Two litres of water, a week's supply, stand in this open vessel on the floor of an incubator's chamber and keep its air above 90 % humidity at 37 °C. Two beads on the floor guide it as it slides in from the front; they are 2.5 mm high, with inner sides 262 mm apart at the foot and 267 mm at the crest. Measured from the chamber's back wall, condensate drips from a 6 mm pipe 21 mm out and 70 mm right of centre, and a hinged cover's front apron stands 421 mm out, leaving 46 mm of height when raised; 2,000 vessels a year must be easy to wipe with ethanol and survive 180 °C when empty.

Evaporation needs surface more than depth, so the pan is wide and shallow: 300 x 410 mm over its rim and 35 mm high. Two litres stand about 20 mm deep, expose roughly 0.1 m² and leave 14 mm below the rim for carrying. The height also passes under the raised cover with 11 mm to spare.

I deep draw it from 0.8 mm stainless 304, because a folded pan would have corner seams to weld and keep clean. Walls leaning 10°, 40 mm corners and a 10 mm bottom radius let the metal flow in the press and leave nothing that a cloth cannot reach. Electropolishing smooths the surface further.

The bottom sits between the floor's beads with about 1 mm a side. The rim turns out by 10 mm, which stiffens the edge and gives fingers a hold. At the rear the opening reaches to 17 mm from the chamber's wall, so the dripping condensate falls back into the water.

The part in build123d (millimetres):

```python
"""Water pan, drawn upside down: the rim's top face lies at z = 0, and the underside that stands on the floor at z = 35."""

from math import radians, tan
from build123d import *

CUT = Mode.SUBTRACT
T_DRAWN = 0.8
PAN_W = 300
PAN_L = 410
PAN_H = 35


def block(x0, x1, y0, y1, z0, z1, mode=Mode.ADD):
    with Locations((x0, y0, z0)):
        Box(x1 - x0, y1 - y0, z1 - z0, align=Align.MIN, mode=mode)


def pressing(w, h, levels, skin):
    """The form under a pressed sheet, up to `skin` above its underside.
    Each level is (places, length, width, corner, rise, slope, root radius, top radius) and stands on the one before."""
    z = skin
    with BuildPart() as form:
        block(-w / 2, w / 2, -h / 2, h / 2, -20, skin)
        for places, length, width, corner, rise, slope, root, crest in levels:
            more = skin * tan(radians(slope / 2))
            with BuildSketch(Plane.XY.offset(z)):
                with Locations(*places):
                    RectangleRounded(length + 2 * more, width + 2 * more, corner + more)
            extrude(amount=rise, taper=90 - slope)
            land = form.faces().filter_by(Plane.XY).sort_by_distance((0, 0, z)).filter_by_position(Axis.Z, z - 0.01, z + 0.01)[0]
            fillet([e for wire in land.inner_wires() for e in wire.edges()], root - skin)
            fillet(form.edges().group_by(Axis.Z)[-1], crest + skin)
            z += rise
    return form.part


def pan_form(skin):
    return pressing(PAN_W + 40, PAN_L + 40, [([(0, 0)], PAN_W - 20, PAN_L - 20, 40, PAN_H - T_DRAWN, 80, 5, 10)], skin)


with BuildPart() as pan:
    add(pan_form(T_DRAWN))
    add(pan_form(0), mode=CUT)
    with BuildSketch():
        RectangleRounded(PAN_W, PAN_L, 50)
    extrude(amount=PAN_H + 1, both=True, mode=Mode.INTERSECT)

result = pan.part
```
